Join a robot's wrist clamp to the block that carries its hand. Both have flat tops at the same height. Datum: the clamp's centre, x toward the hand, y away from the mould.

- Clamp: top 32 × 36 mm, four M4 bolts at x ±9.5, y ±13.5.
- Block: top from x 37 to 69, y −18 to 11; beyond x = 55 it is cut away below y = −2. M4 threads at (41, −12), (50.5, −12) and (41, 7).
- A vacuum elbow, 9.5 mm across, stands on the block at (50.5, 2). Its tube leads back toward the clamp, with its axis 14 mm above the block's top.

If the hand meets the mould, 188 N acts along y at x = 172, 25 mm below the two tops. The hand must not shift on its screws. Nothing may reach beyond y = −22, where the suction cups touch. Low mass helps, since it all swings. One per robot, 40 a year.

The push runs parallel to the joint, so a flat plate on edge resists its bending well. As it acts below the joint, it also twists the plate. I use 5 mm 6061, 73 × 38 mm, cut by laser.

The weakest section is at the clamp bolts nearest the hand: 188 N × 162.5 mm = 31 N m. With both holes taken out, the section modulus is about 770 mm³, so the stress is 40 MPa. The twist, 188 N × 27.5 mm = 5.2 N m to the plate's middle, adds about 31 MPa of shear in the 22.5 mm between the holes. Together that is at most 67 MPa, and 6061-T6 yields at about 240. The width covers the clamp's 36 mm and ends at y = −19, 3 mm behind the cups.

The three block screws are countersunk. Their cones seat without play and keep the hand from shifting, which plain clearance holes would allow. They are drilled and sunk after the laser, while the 4.5 mm clamp holes are simply cut.

Two 3 mm dowel pins, 12 mm long, keep the plate from shifting on the clamp, as friction alone doesn't. At 2.8 kN a bolt and a friction of 0.15, the four bolts hold 4 × 420 N × 16.5 mm = 28 N m, but the push turns the plate with 188 N × 172 mm = 32 N m; without pins, the holes' play would let the hand move 2.6 mm. The pins stand at x = 0, y = ±13.5. Each takes 32 N m / 27 mm = 1.2 kN, which presses on its hole in the plate with 80 MPa. The holes are reamed through the plate and on into the clamp together, with the plate set square on it, and retaining compound keeps the pins in the clamp. I ask the clamp's designer for its share of them: two holes of 3 mm H7, 8 mm deep.

A 10.5 mm slot, open toward the hand, lets the elbow stand on the block; its tube passes over the plate.

The part in FreeCAD (millimetres):

```python
"""Wrist plate. The origin is at the hand's centre, level with the plate's underside; the clamp's centre, the brief's datum, is at x = -172, y = 5."""

import FreeCAD as App
import Part
from FreeCAD import Vector

BOTH = (-1, 1)
CLEAR = {2.5: 2.9, 3: 3.4, 4: 4.5, 5: 5.5, 6: 6.6, 8: 9, 10: 11}

REACH = 528
HEAD_LEAD = 5  # the hand stands so far before the arm's axis, so that cups and rim lead block, plate, wrist and tube
WRIST_X, WRIST, WRIST_SCREWS = 356, (32, 36, 17), (9.5, 13.5)  # half clamp: length, width, height over the axis
WRIST_PLATE_T, WRIST_PLATE_END, WRIST_PIN = 5, -115, 3
BLOCK_SCREWS = [(-131, -7), (-121.5, -7), (-131, 12)]
VACUUM_PORT = (-121.5, 7)


def drill(x, y, d):
    return Part.makeCylinder(d / 2, WRIST_PLATE_T + 2, Vector(x, y, -1))


def countersink(x, y, d, sink):
    depth = (sink - d) / 2
    return Part.makeCone(d / 2, sink / 2, depth, Vector(x, y, WRIST_PLATE_T - depth))


start = WRIST_X - WRIST[0] / 2 - REACH
width = WRIST[1] + 2
plate = Part.makeBox(WRIST_PLATE_END - start, width, WRIST_PLATE_T, Vector(start, HEAD_LEAD - width / 2, 0))
corners = [e for e in plate.Edges if e.BoundBox.ZLength > WRIST_PLATE_T / 2]
plate = plate.makeFillet(2, corners)

clamp_x = WRIST_X - REACH
tools = [drill(clamp_x + a * WRIST_SCREWS[0], HEAD_LEAD + b * WRIST_SCREWS[1], CLEAR[4]) for a in BOTH for b in BOTH]

# the vacuum elbow stands in this notch
x, y = VACUUM_PORT
r = 10.5 / 2
arc = Part.Arc(Vector(x, y + r, -1), Vector(x - r, y, -1), Vector(x, y - r, -1)).toShape()
sides = Part.makePolygon([Vector(x, y - r, -1), Vector(x + 10, y - r, -1), Vector(x + 10, y + r, -1), Vector(x, y + r, -1)])
notch = Part.Face(Part.Wire([arc] + sides.Edges))
tools.append(notch.extrude(Vector(0, 0, WRIST_PLATE_T + 2)))

# block screws: their cones keep the head from shifting
for x, y in BLOCK_SCREWS:
    tools.append(drill(x, y, CLEAR[4]))
    tools.append(countersink(x, y, CLEAR[4], 2.24 * 4))

# clamp pins: reamed together with the clamp's; the pins keep the plate from turning on it
tools += [drill(clamp_x, HEAD_LEAD + s * WRIST_SCREWS[1], WRIST_PIN) for s in BOTH]

for tool in tools:
    plate = plate.cut(tool)

result = plate.removeSplitter()
Part.show(result)
```
